Each end of a conveyor roller hangs on a flat bracket, and this part ties that bracket to the welded frame. Take the roller's axis as datum. The frame girder's top lies 86 below it, and the girder ends 120 behind it. The bracket's inner face needs three M10 threads, at 200 behind and 8 down, 170 behind and 10 up, and 140 behind and 8 down. A 60 mm square deck tube, centred 190 behind at axis height, ends 20 inboard of the bracket's face and must be carried too. Deck panels lie on that tube, 30 above the axis. The bracket brings about 250 N of weight and 500 N of felt pull. Yearly need: 480.

The gap between the deck tube's end and the bracket is 20 mm, so a solid 20 mm plate of S235 fills it and does both jobs. It stands on the girder and is welded there, the tube's end is welded to its inner face, and the bracket bolts to its outer face.

It is 105 long: from the girder's end to 5 mm past the tube, which leaves a ledge for the weld. Its top stops 26 above the axis, 4 below the tube's top, so that the upper weld stays clear of the deck panels.

The roller's weight acts 170 mm ahead of the middle screw: 250 x 170 = 43 N m. The outer screws, 60 apart, share that as about 710 N each, which is little for M10 with 20 mm of thread. The outline is laser-cut. The holes are drilled 8.5 and tapped, as a laser cuts no clean hole that small in 20 mm plate.

CAD program (CadQuery, mm):

```python
"""Roller lug. Carries the deck tube's end and takes the roller bracket; x and z from the roller's axis, y from the middle of the plate."""

import cadquery as cq

FELT_TOP = 830
FELT_T = 4
DECK_TOP = FELT_TOP - FELT_T
ROLLER_D = 120
ROLLER_X = 1545
ROLLER_Z = DECK_TOP - ROLLER_D / 2
BRACKET_Y = 865
BRACKET_SCREWS = [(-200, -8), (-170, 10), (-140, -8)]  # from the roller's axis
GIRDER = 120
GIRDER_L = 2850
GIRDER_Z = 560
GIRDER_TOP = GIRDER_Z + GIRDER
SKIN_TOP = 4
CORE_T = 23
SKIN_UNDER = 3
DECK_Z = DECK_TOP - SKIN_TOP - CORE_T - SKIN_UNDER
BEARER_END = 845
STOOL_T, STOOL_TOP, LUG_L = BRACKET_Y - BEARER_END, DECK_Z - 4, 105

end = GIRDER_L / 2 - ROLLER_X
lug = (
    cq.Workplane("XZ")
    .moveTo(end - LUG_L / 2, (GIRDER_TOP + STOOL_TOP) / 2 - ROLLER_Z)
    .rect(LUG_L, STOOL_TOP - GIRDER_TOP)
    .pushPoints(BRACKET_SCREWS)
    .circle(10 / 2)
    .extrude(STOOL_T / 2, both=True)
)

result = lug
```
